- Drives a toothed belt from a gear motor on a powered arm; the belt turns a 64-tooth pulley at a ratio of 4.57 to 1.
- Datum: the belt-side face of the support bearing, on the shaft axis.
- Bearing: 6802, 15 × 24 × 5 mm, lying behind the datum. Only its inner ring, 17.9 mm outside, may be touched.
- Belt: 5 mm pitch, round teeth, 20 mm wide, from 1 to 21 mm ahead of the datum, with about 147° of wrap. The large pulley guides it sideways.
- Motor: 8 mm square shaft, reaching from 21.5 back to 1.5 mm. Its mounting face is at 22 mm. Between that face and the square, the shaft is 12 mm round.
- Load: 11 N m held at rest, 12 N m at stall; about 980 N of belt pull at rest, 1,080 N at stall.
- Indoors, dry. Ten a year.

The ratio fixes 14 teeth, so the pinion is only 21.1 mm over its tips. A printed one would have to carry up to 1,080 N on five or six small teeth, so it is aluminium. Toothed pulley stock already has the profile. We saw off a length, turn one end and broach the bore, with no gear cutting for ten pieces.

The teeth run from 0.5 to 21.2 mm, past the belt by 0.5 mm at the bearing and by 0.2 mm at the motor, and stop 0.8 mm short of the motor's face. The shaft's 12 mm round part begins at 21.5 mm. A pinion that ended there would have no end play, and any error in length would press it against the bearing, so it ends 0.3 mm sooner. There are no flanges, since the other pulley guides the belt.

Behind the teeth, a 16.5 mm shoulder bears on the inner ring alone, and a 14.98 mm journal fills the bearing's 5 mm width. The 8 mm square goes right through. It meets the shaft over 19.7 mm, where 11 N m gives about 26 MPa on the flats. At the square's corners 1.8 mm of metal remains in the journal.

CAD program (build123d, mm):

```python
"""Pinion."""

import math
from functools import cache
from build123d import *

LEAD = 0.5  # lead-in chamfer
BOND_PLAY = 0.02
PINION_BEARING = dict(bore=15, ring=17.9, outside=24, width=5)  # 6802
SMALL_BEARING = dict(bore=17, ring=21.2, outside=30, width=7)  # 6903
LARGE_BEARING = dict(bore=25, ring=28.8, outside=37, width=7)  # 6805
BEARINGS = {"6802": PINION_BEARING, "6903": SMALL_BEARING, "6805": LARGE_BEARING}
PINION_TURNED, FLEXION_TURNED, ELBOW_TURNED = (bearing["bore"] - BOND_PLAY for bearing in BEARINGS.values())
MOUNT_OUT = 9
MOTOR_SQUARE = 8
BELT_PITCH = 5
BELT_W = 20
BELT_Y = 10
BELT_LINE = 0.57
PINION_TEETH, PULLEY_TEETH = 14, 64
PINION_R, PULLEY_R = (n * BELT_PITCH / math.tau - BELT_LINE for n in (PINION_TEETH, PULLEY_TEETH))
TEETH_FROM, PULLEY_FACE = BELT_Y - LEAD, BELT_Y + BELT_W + LEAD
X, Y, Z = Vector(1, 0, 0), Vector(0, 1, 0), Vector(0, 0, 1)
BASE = (Align.CENTER, Align.CENTER, Align.MIN)
CUT = Mode.SUBTRACT


def at_z(z):
    return Plane.XY.offset(z)


def facing(point, out):
    """A place whose z points along out."""
    out = Vector(out)
    return Location(Plane(point, x_dir=X if abs(out.X) < 0.5 else Y, z_dir=out))


def boss(point, way, d, length, mode=Mode.ADD):
    with Locations(facing(point, way)):
        Cylinder(d / 2, length, align=BASE, mode=mode)


def toothed(radius, teeth):
    """The section of a wheel for the round teeth of a 5MGT belt, in the open sketch."""
    Circle(radius)
    with PolarLocations(radius + 0.3, teeth):
        SlotOverall(5, 3.2, mode=CUT)


PINION_FROM, PINION_SHOULDER = MOUNT_OUT - PINION_BEARING["width"], 16.5
PINION_TO = PULLEY_FACE - 0.3  # end play: the shaft's round part begins at PULLEY_FACE


def pinion_section():
    with BuildSketch() as face:
        toothed(PINION_R, PINION_TEETH)
    return face.sketch.face()


@cache
def make_pinion():
    """From toothed pulley stock, along z, which points to the motor. The datum, the bearing's belt-side face, is at z = 9. It lies between its bearing and the motor, on the motor's square."""
    with BuildPart() as pinion:
        boss((0, 0, PINION_FROM), Z, PINION_TURNED, MOUNT_OUT - PINION_FROM)
        chamfer(pinion.edges().group_by(Axis.Z)[0], LEAD)
        boss((0, 0, MOUNT_OUT), Z, PINION_SHOULDER, TEETH_FROM - MOUNT_OUT)
        extrude(at_z(TEETH_FROM) * pinion_section(), PINION_TO - TEETH_FROM, dir=Z)
        Box(MOTOR_SQUARE, MOTOR_SQUARE, PULLEY_FACE, align=BASE, mode=CUT)
    return pinion.part


result = make_pinion()
```
